- Closes the chassis of a floor-cleaning robot and carries its head. 300 a year, indoors.
- Datum: plate centre; x left, y aft.
- Rests on two frame flanges with M4 threads at x ±184, y −110, 0 and 110. A plastic cover lies flat on top.
- Four head posts, 16 mm across, stand on it at x ±105, y −100 and 140, held by M6 screws from above. Each pushes or pulls up to 150 N.
- Two upright ribs below end in tabs 6 × 16 mm, 3.5 high, at x ±52, y −249.
- A lidar above needs M4 threads at x ±36, y −200, and a 24 mm cable hole between them.
- Cable grommets for 28 mm holes: x ±150, y −85.
- M4 shell screws pass at x ±222.8, y ±178.6 and x ±258, y ±92.5.
- Room inside the shells: 542 × 572 mm; nose and tail radius 396, shoulders 221.
- Weight should be saved.

Everything here is a hole or an outline in one plane, so the plate is laser cut from 4 mm S235 and powder coated. The outline keeps 0.5 mm off the shells.

The cover lies flat on top, so the six frame screws are countersunk. Their heads need about 2.3 mm of depth, which 4 mm holds. The same thickness gives the lidar's M4 threads more than five turns.

The posts' M6 screws end in clinch nuts pressed in from below, in 8.7 mm holes that the 16 mm posts cover. Slots of 6.25 × 16.5 mm take the ribs' tabs, which stay below the top face.

Four windows with 20 mm corners remove about 2.5 kg. They leave bands 60 and 70 mm wide across the plate, and the posts stand on these, with their centres at least 30 mm from any window edge.

The part in build123d (millimetres):

```python
"""Top plate."""

import math
from build123d import *

HEIGHT = 650
SIDES = {"right": -1, "left": 1}
BOTH = tuple(SIDES.values())
UP = (0, 0, 1)
CLEAR = {3: 3.4, 4: 4.5, 5: 5.5, 6: 6.6, 8: 9}  # ISO 273 clearance holes
CLINCH = {3: (4.2, 6.3, 1.5), 4: (5.4, 7.9, 2), 5: (6.4, 8.7, 2), 6: (8.7, 11, 4)}  # self-clinching nuts: hole, body, height


def sin(degrees):
    return math.sin(math.radians(degrees))


def cos(degrees):
    return math.cos(math.radians(degrees))


def pairs(x, *ys):
    """Points on both sides of the centre line."""
    return [(s * x, y) for s in BOTH for y in ys]


NOSE_Y, NOSE_R, NOSE_ANGLE, NOSE_FLAT, SHOULDER_R = 290, 400, 15, 5, 225  # the tail repeats the nose
NOSE_CENTRE = NOSE_R - NOSE_Y
SHOULDER_X = (NOSE_R - SHOULDER_R) * sin(NOSE_ANGLE) + NOSE_FLAT * cos(NOSE_ANGLE)
SHOULDER_Y = (NOSE_R - SHOULDER_R) * cos(NOSE_ANGLE) - NOSE_FLAT * sin(NOSE_ANGLE) - NOSE_CENTRE
SHELL_T = 4
RIB_X = 49
RIB_T = 6
RIB_TAB = -249
BLOCK = 20
BLOCK_ANGLES = (55, 80.5)
BLOCK_HOLE = 4.8
BLOCK_R = math.sqrt((SHOULDER_R - SHELL_T) ** 2 - (BLOCK / 2) ** 2) - BLOCK / 2
TOP_T = 4
PLATE_INSET = SHELL_T + 0.5
TOP_WINDOWS = [(300, 170, (0, 25)), (220, 70, (0, 205)), *[(80, 90, spot) for spot in pairs(115, -175)]]  # width, length and centre
TAB_W = 16
FRAME_HEAD_X = 184
FRAME_SCREW_Y = (-110, 0, 110)
NECK_POSTS = pairs(105, -100, 140)
LIDAR_Y, LIDAR_SCREW_X, LIDAR_HOLE = -200, 36, 24
GROMMET_HOLE = 28
NECK_GROMMETS = pairs(150, -85)


def shoulder(side, end, angle, radius, z=0):
    return (side * (SHOULDER_X + radius * sin(angle)), end * (SHOULDER_Y + radius * cos(angle)), z)


def holes(points, diameter, plane=Plane.XY, depth=None):
    """Drills the part that is being built, square to a plane."""
    with Locations(*[plane.location * Pos(*p) for p in points]):
        Cylinder(diameter / 2, 2 * (depth or HEIGHT), mode=Mode.SUBTRACT)


def rounded(width, height, corner, plane=Plane.XY, centre=(0, 0)):
    with BuildSketch(plane) as sketch:
        with Locations(centre):
            RectangleRounded(width, height, corner)
    return sketch.sketch


def level(z):
    return Plane.XY.offset(z)


def body_plan(inset=0, z=0):
    nose_end = Vector((NOSE_R - inset) * sin(NOSE_ANGLE), NOSE_CENTRE - (NOSE_R - inset) * cos(NOSE_ANGLE))
    start, end = (shoulder(1, -1, angle, SHOULDER_R - inset) for angle in (NOSE_ANGLE, 90))
    with BuildSketch(level(z)) as sketch:
        with BuildLine():
            Line(nose_end, start)
            RadiusArc(start, end, inset - SHOULDER_R)
            mirror(about=Plane.YZ)
            ThreePointArc((-nose_end.X, nose_end.Y), (0, inset - NOSE_Y), nose_end)
            mirror(about=Plane.XZ)
            for s in BOTH:
                Line((s * end[0], -SHOULDER_Y), (s * end[0], SHOULDER_Y))
        make_face()
    return sketch.sketch


def block_spots(angles=BLOCK_ANGLES, sides=BOTH, ends=BOTH):
    return [(s, e, a) for a in angles for e in ends for s in sides]


BLOCK_SCREWS = [shoulder(*spot, BLOCK_R)[:2] for spot in block_spots()]


def tab_slots(points, thickness):
    """Slots for the tabs of upright plates that run fore and aft."""
    with BuildSketch() as slots:
        with Locations(*points):
            Rectangle(thickness + 0.25, TAB_W + 0.5)
    return slots.sketch


with BuildPart() as plate:
    extrude(body_plan(PLATE_INSET), TOP_T, dir=UP)
    with Locations(*[(x, y, TOP_T) for x, y in pairs(FRAME_HEAD_X, *FRAME_SCREW_Y)]):
        CounterSinkHole(CLEAR[4] / 2, 4.5, counter_sink_angle=90)
    for width, length, centre in TOP_WINDOWS:
        extrude(rounded(width, length, 20, centre=centre), TOP_T, mode=Mode.SUBTRACT)
    extrude(tab_slots(pairs(RIB_X + RIB_T / 2, RIB_TAB), RIB_T), TOP_T, mode=Mode.SUBTRACT)
    holes(NECK_POSTS, CLINCH[6][0])
    holes(NECK_GROMMETS, GROMMET_HOLE)
    holes([(0, LIDAR_Y)], LIDAR_HOLE)
    holes(pairs(LIDAR_SCREW_X, LIDAR_Y), 4)
    holes(BLOCK_SCREWS, BLOCK_HOLE)

result = plate.part
```
